The arm of a small robot swings fore and aft on a servo in its torso. This part sits on that servo's output and carries the two cheeks between which the upper arm hangs. z runs outward along the servo's axis from the top of its tower; mm.

- Servo: tower 10.4 across, its edge rounded by 0.6; spline 4.7 across, 20 teeth, 3 high, with an M2 thread inside. Nothing else supports the arm.
- Cheeks: inner faces at x = ±16.3, each with a mortise 1.5 x 4.5, 1.6 deep, centred at z = 3.7. Beside it are holes for 1.7 x 8 screws, 4.2 either side of the axis. Cheeks are 3.5 thick.
- Torque: 0.2 N m at stall.
- Worst push: 5 N at the hand, 116 mm from the tower's top.
- 10,000 a year.

With no second bearing, the arm's tilt has to end on the servo's tower. The hub is therefore 10.4 mm across, as wide as the tower, and runs 0.2 mm above it. The worst push then pulls the central screw with about 5 × 116 / 4.6 = 126 N, which needs a test.

The bar is moulded in ABS, 32.6 mm long, 12.4 wide and 4.2 thick. Its spline socket is moulded in, and at stall the teeth carry 7 MPa. A shallow counterbore leaves 2.1 mm of plastic between screw head and spline tip.

Each end has a tenon with 0.1 mm of play, which squares the cheek, and two pilots 5.1 mm deep. Pockets 2.4 mm deep between hub and ends thin the bar to 1.8 mm there; they narrow toward the ends to leave material round the pilots. Beside the spline socket the plastic is still about 4 mm thick, so it may sink there, and the socket must be measured on the first mouldings.

CAD program (CadQuery, mm):

```python
"""Shoulder bar. Here z = 0 is the bar's inner face, 1.6 mm outward from the tower's top."""

import math
import cadquery as cq

DRAFT = 0.7
SLOPE = math.tan(math.radians(DRAFT))
WALL = 1.5
LEAD_IN = 0.3
SPLINE_TOP = 17.7
SPLINE_D = 4.7
SPLINE_ROOT = 4.1
SPLINE_TEETH = 20
PILOT_D = 1.36
WELL_D = 3.8
PILOT_DEPTH = 5.1
SPLINE_CLEAR_D = 2.2
HUB_H = 1.4
THRUST_D = 10.4  # the hub runs 0.2 above the servo's tower, whose rim takes its tilt
FORK, PLATE_T, PLATE_W, SCREW_Y = 16.3, 3.5, 12.4, 4.2
BAR_T = 4.2
TENON_T = 1.4
TENON_W = 4.4
TENON_H = 1.4


def spline_section(play):
    radii = (SPLINE_D / 2 + play, SPLINE_ROOT / 2 + play)
    turns = [k * math.pi / SPLINE_TEETH for k in range(2 * SPLINE_TEETH)]
    return [(radii[k % 2] * math.cos(t), radii[k % 2] * math.sin(t)) for k, t in enumerate(turns)]


def pilots(places, plane, d=PILOT_D):
    """Blind screw pilots under the plane."""
    return (
        cq.Workplane(plane)
        .pushPoints(places)
        .circle((d + PILOT_DEPTH * SLOPE) / 2)
        .extrude(-PILOT_DEPTH, taper=DRAFT)
    )


def tenon(plane):
    """Stands on a bar's end, between its two pilots, which lie along the plane's y."""
    tip = (
        cq.Workplane(plane)
        .workplane(offset=TENON_H - LEAD_IN)
        .rect(TENON_T, TENON_W)
        .extrude(LEAD_IN, taper=35)
    )
    return cq.Workplane(plane).rect(TENON_T, TENON_W).extrude(TENON_H - LEAD_IN).union(tip)


def drive_hub(bar, d):
    """A hub with spline socket and screw hole, on a bar whose inner face is z = 0."""
    r, h = SPLINE_D / 2, HUB_H
    hub = cq.Workplane("XY").circle(d / 2).extrude(-h, taper=DRAFT)
    socket = (
        cq.Workplane("XY", origin=(0, 0, -h))
        .polyline(spline_section(0.01))
        .close()
        .extrude(h + SPLINE_TOP - FORK)
    )
    lead_in = (
        cq.Workplane("XZ")
        .polyline([(0, -h), (r + LEAD_IN, -h), (r - 0.5, LEAD_IN + 0.5 - h), (0, LEAD_IN + 0.5 - h)])
        .close()
        .revolve(360, (0, 0, 0), (0, 1, 0))
    )
    screw_hole = cq.Workplane("XY").circle(SPLINE_CLEAR_D / 2).extrude(BAR_T)
    return bar.union(hub).cut(socket).cut(lead_in).cut(screw_hole)


y, top = PLATE_W / 2, cq.Plane(origin=(0, 0, BAR_T))
bar = (
    cq.Workplane("YZ")
    .polyline([(-y, 0), (y, 0), (y - 0.1, BAR_T), (0.1 - y, BAR_T)])
    .close()
    .extrude(FORK, both=True)
)
bar = drive_hub(bar, d=THRUST_D)
bar = bar.cut(cq.Workplane(top).circle((WELL_D + 0.4) / 2).extrude(PLATE_T - BAR_T))

for s in (1, -1):
    # each core is wide beside the hub and narrow between the pilots
    for x0, x1, half_width in ((4.8, 10, 4.7), (7.4, FORK - WALL, 2.2)):
        core = (
            cq.Workplane(top)
            .center(s * (x0 + x1) / 2, 0)
            .rect(x1 - x0, 2 * half_width)
            .extrude(1.8 - BAR_T, taper=1)
        )
        bar = bar.cut(core)

    # where a plate is screwed on
    end = cq.Plane(origin=(s * FORK, 0, BAR_T / 2), xDir=(0, 0, 1), normal=(s, 0, 0))
    bar = bar.union(tenon(end)).cut(pilots([(0, -SCREW_Y), (0, SCREW_Y)], end))

result = bar
```
